The ends of a survey drone's landing skids need a soft foot that protects the tube, grips on smooth or wet ground and takes the sting out of a landing. Each skid end is an open aluminium tube, 16 mm in diameter with a 0.8 mm wall, of which 110 mm lies free between its tip and the joint with the leg. A hard landing puts about 47 N on each end. The foot must stay on when dragged through grass, be replaceable by hand without glue, and cover the tube's sharp rim. 400 a year.

A foam rubber sleeve does all of this in one piece, and 400 a year justify a small shut mould with a core pin.

It is 26 mm outside, which puts 5 mm of foam under the tube. The bore is 15 mm, 1 mm less than the tube, so the sleeve is stretched on and holds by its own grip; a worn one is pulled off by hand.

At 113 mm long with a 5 mm closed end, it covers 108 mm of the free 110 mm and stops short of the leg's joint. The closed end shields the rim, and its outer edge is rounded by 4 mm so that it slides over grass instead of catching. A 7 mm hole in the end lets air out while the sleeve is pushed on, which would otherwise be trapped once the tube's other end is covered.

CAD program (CadQuery, mm):

```python
"""Skid sleeve. Its closed end lies at z = 0."""

import cadquery as cq

SKID_D = 16
SKID_SLEEVE_D = 26
SKID_SLEEVE_L = 113
SKID_CAP = 5
SKID_VENT = 7

result = (
    cq.Workplane("XY")
    .circle(SKID_SLEEVE_D / 2)
    .extrude(SKID_SLEEVE_L)
    .faces("<Z")
    .edges()
    .fillet(4)
    .faces(">Z")
    .workplane()
    .hole(SKID_D - 1, SKID_SLEEVE_L - SKID_CAP)  # stretched over the skid
    .faces(">Z")
    .workplane(origin=(0, 0, SKID_SLEEVE_L))
    .hole(SKID_VENT)
)
```
